On a fixed pin in a greased gearbox, something must keep a turning gear from wandering along. Datum: the housing face that the pin stands in.

- Pin: hardened, 2 mm m6.
- The gear's end face turns 4.6 mm from the datum, at up to 2,800 rpm. Leave 0.2 mm of free length in all.
- Beside it, another gear of 10.08 mm diameter turns about an axis 7.0 mm from the pin.
- Spur gears: almost no push along the pin.
- Two in each gearbox, twelve in each rover: 6,000 a year.

With hardly any thrust, the choice is one of cost and running. Brass runs well against the gear's end in grease, and the piece is simply drilled and parted from bar.

The neighbouring gear leaves a radius of 7.0 - 5.04 = 1.96 mm. An outside diameter of 3.5 mm keeps 0.21 mm clear of its teeth. The 2.1 mm bore slips over the pin and leaves a 0.7 mm wall.

The length is 4.4 mm, which gives the 0.2 mm of play. One end of the bore has a lead-in 0.3 mm deep, kept narrow so that most of the small end face remains to bear on.

The model, in build123d:

```python
"""Gear spacer."""

import math
from build123d import *

BASE_T = 4
BOSS_Z = 16.4
PINION_W, WHEEL_W, THRUST = 4.4, 3, 0.3
END_PLAY = 0.1
LEAD_IN = 0.3
SLIM_LEAD = LEAD_IN * math.tan(math.radians(30))  # the width of a lead-in at 30 degrees, on small end faces
CLUSTER_L = THRUST + WHEEL_W + PINION_W
SPACER_D, SPACER_BORE, SPACER_L = 3.5, 2.1, round(BOSS_Z - BASE_T - CLUSTER_L - 3 * END_PLAY, 2)
LOW = (Align.CENTER, Align.CENTER, Align.MIN)

with BuildPart() as spacer:
    Cylinder(SPACER_D / 2, SPACER_L, align=LOW)
    Hole(SPACER_BORE / 2)
    Cone(SPACER_BORE / 2 + SLIM_LEAD, SPACER_BORE / 2, LEAD_IN, align=LOW, mode=Mode.SUBTRACT)

result = spacer.part
```
